Please design the chamber of a vacuum cabinet, 3,000 a year. Users look in through it, and it bears 1 bar from outside for 72 hours at 5 to 40 °C.

Datum: centre of the front sealing face, y rearward.

- Five shelves, 289 x 304 mm, undersides z -122 to 118, in racks with 1.5 mm backs on the side walls, y 12 to 282.
- The door's lip seals up to 13 mm outside the opening.
- Hinge pins, 6 mm: x -195, y 13. Door knuckles, 24.8 mm high, centre on z ±90.
- Latch screws, 2.9 mm: x 167, z ±90 and ±120.
- Four G1/4 studs, 26 mm long, with 14 mm necks and 14 x 1.5 O-rings: faces at x ±184, y 94.5 and 253.5, z -134.
- Four 25 mm feet; cabinets stack.

Separate 3.5 mm skins will cover the outside. The shop can't free inner undercuts, and sections much over 5 mm sink.

The chamber must be clear, tight and stiff without thick walls. I mould it in PC as one seamless piece, 4.2 mm thick, with its core drawn out through the mouth, so no weld has to hold vacuum.

Roof and floor are arches of 440 mm radius, which puts their wall in compression: 0.1 x 440 / 4.2 = 10.5 MPa. The straight sides would bend, so 3.4 mm beams and 2.8 mm hoops run right round the outside and carry the skins.

The mouth is 301 mm wide. That is the 289 mm shelf, two 1.5 mm rack plates, 6 mm for the core's 0.6° draft and 1.5 mm of play a side at the rear.

Behind the 4.5 mm flange, cells leave room to fasten the latches. The hinge lugs are cored. Each port has a 16.3 mm gland ahead of its thread, and ports and pin holes are finished in a drill jig. Shallow recesses above and below take the feet, over ribs.

The part in CadQuery (millimetres):

```python
"""Body."""

from math import radians, tan
import cadquery as cq

DRAFT, FINE_DRAFT = 1, 0.6
WIDTH, DEPTH, HEIGHT, EDGE_R = 360, 364, 378, 4
MOUTH_W, MOUTH_H, ARCH_R, MOUTH_R = 301, 345, 440, 15
WALL, PANEL_T = 4.2, 3.5
LEDGE, LEDGE_R, LEDGE_WEB, SIDE_LEDGE = 2.2, 3, 1.5, 1.4  # the roof, floor and side panels are welded into rebates
FLANGE = 4.5
DECK = 3.8
BEAM_T = 3.4
RIB = 3
CELL_RIB = 2.4
CELL = 30
CELL_R = 1
FRONT_BEAM_Y, MID_BEAM, BAY_L, BAY_W, BAY_R, SIDE_BEAM_Z, FLANGE_RIBS, BEAM_RIBS = 25, 20, 139, 294, 2, 157.5, 12, 9
BAY_BLEND = 5  # the bays' corners run into the beams on a flat arc of this length
HAUNCH, HAUNCH_CORE, END_CELL_X, END_CELL_R = 2, 8.5, 140, 6  # the middle beam's webs thicken round its end cells, and the side cells core the junction
MID_Y = FRONT_BEAM_Y + BAY_L + MID_BEAM / 2
BAY_Y = [MID_Y + side * (BAY_L + MID_BEAM) / 2 for side in (-1, 1)]
BEAM_Y = [y + side * BAY_L / 2 for y in BAY_Y for side in (-1, 1)]
HOOP_PITCH, HOOP_T = 40, 2.8  # beams and hoops run right round the chamber, under the panels
HOOP_Y = [y + side * HOOP_PITCH / 2 for y in BAY_Y for side in (-1, 1)]
POST_Y = [(BEAM_Y[0] + HOOP_Y[0]) / 2, HOOP_Y[0], HOOP_Y[-1], (BEAM_Y[-1] + HOOP_Y[-1]) / 2]  # ribs of the side beams; the two long cells between them are hand grooves
VAULT_R = ARCH_R + 10.5  # the seat of the roof and floor panels
BULGE, BULGE_BASE, BULGE_R, BULGE_SLOPE = 6, (274, 300), 60, 7
BACK_Y, BACK_BLEND, BACK_RIBS, BACK_PITCH, BACK_RIB = 335, 8, 5, 56, 3.2  # the back is a ribbed double wall too
BODY_L = DEPTH - PANEL_T
FOOT_D = 25
FOOT_SINK = 2
FOOT_X = 164.5
FOOT_Y = (POST_Y[0], BEAM_Y[-1])
G14_D = 13.16
G14_CORE = 11.8
PORT_X, PORT_Z, PORT_D = 184, -134, 20.4
PORT_PILOT, PORT_TAP, PORT_DRILL, PORT_DEEP, PORT_CORED = 6, 28.5, 31, 40, 11.7
GLAND_D = 16.3
GLAND_L = 3
NECK_D = 14
PIVOT_X, PIVOT_Y, HINGE_Z, HINGE_H = -195, 13, 90, 60
LUG_H = 17
LUG_W = 25
LUG_R = 10
PIN_HOLE = 6.1
LATCH_Z = 105
SCREW_X = 167
SCREW_CLEAR = 3.2
SCREW_HEAD_HOLE = 6.5
SCREW_SINK = 2.5
PORTS = [cq.Location((side * PORT_X, y, PORT_Z), (0, side * 90, 0)) for side in (1, -1) for y in BAY_Y]
VAULTS = [(0, y, MOUTH_H / 2 - ARCH_R + VAULT_R) for y in BAY_Y]
LATCH_SCREWS = [(SCREW_X, side * LATCH_Z + k * CELL / 2) for side in (1, -1) for k in (1, -1)]
FEET = [(side * FOOT_X, y) for side in (1, -1) for y in FOOT_Y]


def rise(length, angle):
    return length * tan(radians(angle))


def rounded(width, height, radius):
    """A rectangle with round corners."""
    return cq.Sketch().rect(width, height).vertices().fillet(radius).reset()


def drafted(outline, plane, height, draft=DRAFT):
    """An outline raised from a plane, with draft."""
    prism = cq.Workplane("XY").placeSketch(outline).extrude(height, taper=draft)
    return cq.Workplane(obj=prism.val().moved(plane.location))


def turned(points):
    """A solid of revolution about z from its half section (radius, z)."""
    return cq.Workplane("XZ").polyline(points).close().revolve(360, (0, 0, 0), (0, 1, 0))


def placed(part, places):
    """Copies of a part at several locations."""
    return cq.Workplane(obj=cq.Compound.makeCompound([part.val().moved(place) for place in places]))


def mouth(grow=0):
    """The outline of the opening: straight sides between two arches."""
    outline = cq.Sketch().rect(MOUTH_W + 2 * grow, 2 * MOUTH_H + 4 * grow)
    for side in (1, -1):
        outline = outline.push([(0, side * (MOUTH_H / 2 - ARCH_R))]).circle(ARCH_R + grow, mode="i")
    return outline.reset().vertices().fillet(MOUTH_R + grow).reset()


def shell(grow=WALL):
    """The outside of the wall, or without thickness the chamber: drafted from the mouth and blended into the back."""
    front = cq.Plane((0, 0, 0), (-1, 0, 0), (0, 1, 0))
    room = drafted(mouth(grow), front, BACK_Y + grow, FINE_DRAFT)
    return room.faces(">Y").edges().fillet(BACK_BLEND + grow)


def side_cells():
    """The cells of the left flange and side beams, and those under the side panel."""
    reach = (WIDTH - BAY_W) / 2 + LEDGE - LEDGE_WEB + BULGE
    grid = cq.Sketch().push([((FLANGE + BEAM_Y[-1]) / 2, 0)]).rect(BEAM_Y[-1] - FLANGE, HEIGHT - 2 * DECK)
    for places, size in (([(y, 0) for y in BEAM_Y], (BEAM_T, HEIGHT)),
                         ([(y, 0) for y in HOOP_Y], (HOOP_T, 2 * SIDE_BEAM_Z)),
                         ([(MID_Y, side * SIDE_BEAM_Z) for side in (1, -1)], (BEAM_Y[-1] - BEAM_Y[0], CELL_RIB)),
                         ([(y, side * HEIGHT / 2) for y in POST_Y for side in (1, -1)], (HOOP_T, HEIGHT - 2 * SIDE_BEAM_Z))):
        grid = grid.push(places).rect(*size, mode="s")
    grid = grid.reset().rarray(1, CELL, 1, FLANGE_RIBS).rect(2 * FRONT_BEAM_Y, CELL_RIB, mode="s")
    grid = grid.reset().vertices().fillet(CELL_R).reset()

    outside = cq.Plane((-WIDTH / 2 - BULGE, 0, 0), (0, 1, 0), (1, 0, 0))
    # only the middle cells reach past the ledges
    ledges = (
        cq.Workplane("XY")
        .pushPoints([(0, MID_Y + side * (DEPTH + MID_BEAM) / 2) for side in (1, -1)])
        .box(WIDTH + 2 * (BULGE - reach), DEPTH, HEIGHT)
    )
    # the wall round the middle beam's end cells
    end_wall = cq.Workplane("XY", origin=(END_CELL_R - END_CELL_X, MID_Y, 0)).cylinder(HEIGHT, END_CELL_R + LEDGE_WEB)
    # the bays' side walls
    bay_walls = (
        cq.Workplane("XY")
        .pushPoints([(0, y, side * HEIGHT / 2) for y in BAY_Y for side in (1, -1)])
        .box(BAY_W + 2 * CELL_RIB, BAY_L, HEIGHT - 2 * SIDE_BEAM_Z)
    )
    return (
        drafted(grid, outside, reach + HAUNCH_CORE, FINE_DRAFT)
        .cut(ledges)
        .cut(end_wall)
        .cut(bay_walls)
        .cut(shell())
    )


def vault():
    """The cylinder on which a roof or floor panel lies; origin on its crown."""
    return cq.Workplane("XZ", origin=(0, 0, -VAULT_R)).circle(VAULT_R).extrude(BAY_L, both=True)


def bay(ribbed=False):
    """The drafted well between two beams, about the same origin."""
    if ribbed:
        inner_y = (BAY_L - BEAM_T) / 2 - LEDGE_R - CELL_R
        outline = (
            rounded(BAY_W - 2 * LEDGE, BAY_L - BEAM_T, LEDGE_R)
            .rarray(1, HOOP_PITCH, 1, 4)
            .rect(WIDTH, HOOP_T, mode="s")
            .reset()
            .vertices(cq.selectors.BoxSelector((-WIDTH, -inner_y, -1), (WIDTH, inner_y, 1)))
            .fillet(CELL_R)
            .reset()
        )
    else:
        outline = (
            rounded(BAY_W + 2 * BAY_BLEND, BAY_L - BEAM_T, 2 * BAY_BLEND)
            .rect(BAY_W, BAY_L, mode="i")
            .reset()
            .vertices("<X or >X")
            .fillet(BAY_R)
            .reset()
        )
    top = cq.Plane((0, 0, HEIGHT / 2 - VAULTS[0][2]), (1, 0, 0), (0, 0, -1))
    return drafted(outline, top, 2 * (HEIGHT / 2 - SIDE_BEAM_Z), FINE_DRAFT)


def roof_bays():
    """The beams' cells and two bays over the roof, each with two ledges and four hoops for its panel; the floor has the same."""
    last_rib, half, front = (BEAM_RIBS - 1) * CELL / 2, (MID_BEAM - BEAM_T) / 2, BEAM_Y[0] - BEAM_T / 2
    corners = [(last_rib, -half), (END_CELL_X, HAUNCH - half), (END_CELL_X, half - HAUNCH), (last_rib, half)]
    points = [(side * x, side * y) for side in (1, -1) for x, y in corners]
    mid_beam = cq.Sketch().polygon(points + points[:1]).vertices("<X or >X").fillet(END_CELL_R).reset()
    front_beam = rounded(BAY_W - 2 * LEDGE, front - FLANGE, 2 * CELL_R)

    at_ribs = cq.selectors.BoxSelector((-last_rib - CELL_RIB, -DEPTH, -1), (last_rib + CELL_RIB, DEPTH, 1))
    beams = []
    for outline, y, radius in ((front_beam, (FLANGE + front) / 2, CELL_R), (mid_beam, MID_Y, 2 * CELL_R)):
        grid = (
            outline.rarray(CELL, 1, BEAM_RIBS, 1)
            .rect(CELL_RIB, 2 * DEPTH, mode="s")
            .reset()
            .vertices(at_ribs)
            .fillet(radius)
            .reset()
        )
        roof = cq.Plane((0, y, HEIGHT / 2), (-1, 0, 0), (0, 0, -1))
        beams.append(drafted(grid, roof, 2 * (HEIGHT / 2 - SIDE_BEAM_Z), FINE_DRAFT))

    well = bay().cut(vault()).union(bay(ribbed=True))
    wells = placed(well, [cq.Location(crown) for crown in VAULTS])
    return beams[0].union(beams[1]).union(wells).cut(shell())


def back_cells():
    grid = (
        cq.Sketch()
        .rect(WIDTH - 2 * DECK, HEIGHT - 2 * DECK)
        .rarray(BACK_PITCH, 1, BACK_RIBS, 1)
        .rect(BACK_RIB, HEIGHT, mode="s")
        .reset()
        .rarray(1, BACK_PITCH, 1, BACK_RIBS)
        .rect(WIDTH, BACK_RIB, mode="s")
        .reset()
        .vertices()
        .fillet(CELL_R)
        .reset()
    )
    back = cq.Plane((0, BODY_L, 0), (1, 0, 0), (0, -1, 0))
    return drafted(grid, back, BODY_L - BEAM_Y[-1] + BEAM_T / 2 - DECK, FINE_DRAFT).cut(shell())


def side_plate(side):
    """The rebate of a side panel's plate."""
    outline = cq.Sketch().rect(BEAM_Y[-1] - BEAM_Y[0] - BEAM_T + 2 * SIDE_LEDGE, HEIGHT - 2 * DECK)
    return drafted(outline, cq.Plane((side * WIDTH / 2, MID_Y, 0), (0, 1, 0), (-side, 0, 0)), PANEL_T)


def side_dish(side):
    base = rounded(*BULGE_BASE, BULGE_R)
    seat = cq.Plane((side * (WIDTH / 2 - PANEL_T), MID_Y, 0), (0, 1, 0), (side, 0, 0))
    return drafted(base, seat, BULGE, 90 - BULGE_SLOPE)


def hinge_lug():
    """A cored lug along z, from the wall's face to the pin and round it."""
    reach = -PIVOT_X - MOUTH_W / 2 - WALL
    core = rounded(LUG_H - 2 * RIB, LUG_W - 2 * CELL_RIB, CELL_R)
    outline = cq.Sketch().rect(LUG_H + 2 * rise(reach, FINE_DRAFT), LUG_W)
    root = cq.Plane((0, 0, -1), (1, 0, 0), (0, 0, 1))
    tip = cq.Plane((0, 0, reach + LUG_R), (1, 0, 0), (0, 0, -1))
    return (
        drafted(outline, root, reach + LUG_R + 1, FINE_DRAFT)
        .faces(">Z")
        .edges("|X")
        .fillet(LUG_R)
        .cut(drafted(core, tip, reach + LUG_R - 0.5, FINE_DRAFT))
    )


def port_hole():
    """A port under its face: gland, room for the stud's neck, thread, and the passage through the wall."""
    pilot = NECK_D / 2 + 0.2
    cored = [(PORT_CORED / 2 - rise(deep - PORT_PILOT, FINE_DRAFT), -deep) for deep in (PORT_DRILL + 0.2, PORT_DEEP)]
    thread = [(G14_D / 2, -PORT_PILOT), (G14_D / 2, -PORT_TAP), (G14_CORE / 2, -PORT_TAP), (G14_CORE / 2, -PORT_DRILL)]
    return turned([(0, 0), (GLAND_D / 2 + 0.4, 0), (GLAND_D / 2, -0.8), (GLAND_D / 2, -GLAND_L), (pilot, -GLAND_L), (pilot, -PORT_PILOT),
                   *thread, *cored, (0, -PORT_DEEP)])


def screw_holes():
    heads = cq.Workplane("XZ").pushPoints(LATCH_SCREWS).circle(SCREW_HEAD_HOLE / 2).extrude(-SCREW_SINK)
    shanks = cq.Workplane("XZ").pushPoints(LATCH_SCREWS).circle(SCREW_CLEAR / 2).extrude(-(FLANGE + 1))
    return heads.union(shanks)


def make_body():
    block = cq.Workplane("XZ").rect(WIDTH, HEIGHT).extrude(-BODY_L).edges("|Y").fillet(EDGE_R)
    for side in (1, -1):
        block = block.cut(side_plate(side)).union(side_dish(side))
    for side in (1, -1):  # recesses for the feet, and for those of a cabinet above
        feet = (
            cq.Workplane("XY", origin=(0, 0, side * HEIGHT / 2))
            .pushPoints(FEET)
            .circle(FOOT_D / 2 + 0.3)
            .extrude(-side * FOOT_SINK)
        )
        block = block.cut(feet)

    hinges = [
        cq.Location((-MOUTH_W / 2 - WALL, PIVOT_Y, side * HINGE_Z + k * (HINGE_H - LUG_H) / 2), (0, -90, 0))
        for side in (1, -1)
        for k in (1, -1)
    ]
    lugs = placed(hinge_lug(), hinges)
    bosses = placed(turned([(0, 0), (PORT_D / 2 - 0.4, 0), (PORT_D / 2, -PORT_DEEP), (0, -PORT_DEEP)]), PORTS)

    pins = cq.Workplane("XY", origin=(PIVOT_X, PIVOT_Y, 0)).cylinder(HEIGHT, PIN_HOLE / 2)
    holes = screw_holes().union(placed(port_hole(), PORTS)).union(pins)

    cells, bays = side_cells(), roof_bays()
    body = block
    for hollow in (cells, cells.mirror("YZ"), bays, bays.mirror("XY"), back_cells()):
        body = body.cut(hollow, clean=False)
    return (
        body.union(lugs, clean=False)
        .union(bosses, clean=False)
        .cut(shell(0), clean=False)
        .cut(holes)
    )


result = make_body()
```
